This hub joins a micro servo's horn to the shaft that rolls a robot's forearm. Distances are from the horn's outer face, along the common axis.

The horn has two holes for 2.2 mm screws, 5.5 mm either side of the axis, in arms 1.5 thick with 2.5 mm or so of free space behind. Its centre screw has a head 4 wide and 1.6 high, and must come out with the hub in place and the shaft withdrawn.

The shaft is 5.96 mm and starts at 3 mm. It has a flat, 2.3 mm from the axis, from 3 to 9 mm. An E-clip behind its front bearing keeps it in; with that off, it must slide out forwards for service. Torque reaches 0.15 N m at stall, and the shaft presses sideways with 1.4 N. You have a space 16 mm across and 12 long. Indoors; ten a year.

Horn and shaft share one axis, so I turn the hub from aluminium bar and ream its bore in the same chucking. The bore is 6 mm right through. It guides the shaft, and with the shaft out it lets a driver and the 4 mm screw head pass.

The outside is 15 mm, inside the 16 allowed. Two 2.4 mm holes run the full length at 5.5 mm radius, with 1.3 mm of metal to the bore and 0.8 to the rim. Each screw carries 0.15 / 0.011 = 14 N at stall. At a length of 10 mm, a 12 mm screw passes through the horn's arm and ends 0.5 behind it, and 7 mm of shaft is held.

One M3 set screw, 6.5 mm from the horn, presses on the middle part of the flat. It sits at right angles to the two long holes, where the wall gives it 4.5 mm of thread. Undo it, take off the E-clip, and the shaft slides out.

The part in FreeCAD (millimetres):

```python
"""Roll hub. Screwed to the roll servo's horn; a set screw holds the shaft by its flat."""

import math
import FreeCAD as App
import Part
from FreeCAD import Vector

M2_CLEAR = 2.4
M3 = 3
MICRO = dict(arms=2, horn_r=5.5)  # 9 g micro servo, 21-tooth spline
EDGE, SMALL_EDGE = 0.5, 0.3  # lead-in chamfers; the small one where an end face bears
HUB_D, HUB_L, HUB_SET_AT = 15, 10, 6.5
SHAFT_SEAT = 6


def horn_holes(servo):
    angles = [math.radians(360 * k / servo["arms"]) for k in range(servo["arms"])]
    return [(servo["horn_r"] * math.cos(a), servo["horn_r"] * math.sin(a)) for a in angles]


def top_edges(shape, radius):
    """The round edges of this radius on the hub's top face."""
    return [e for e in shape.Edges if isinstance(e.Curve, Part.Circle)
            and abs(e.Curve.Radius - radius) < 1e-4 and abs(e.CenterOfMass.z - HUB_L) < 1e-4]


bore, rim = SHAFT_SEAT / 2, HUB_D / 2
hub = Part.makeCylinder(rim, HUB_L).cut(Part.makeCylinder(bore, HUB_L + 2, Vector(0, 0, -1)))
hub = hub.makeChamfer(EDGE / 2, top_edges(hub, rim))
hub = hub.makeChamfer(SMALL_EDGE, top_edges(hub, bore))
for x, y in horn_holes(MICRO):
    hub = hub.cut(Part.makeCylinder(M2_CLEAR / 2, HUB_L + 2, Vector(x, y, -1)))
hub = hub.cut(Part.makeCylinder(M3 / 2, rim + 1, Vector(0, 0, HUB_SET_AT), Vector(0, 1, 0)))  # tapped M3

result = hub
Part.show(result)
```
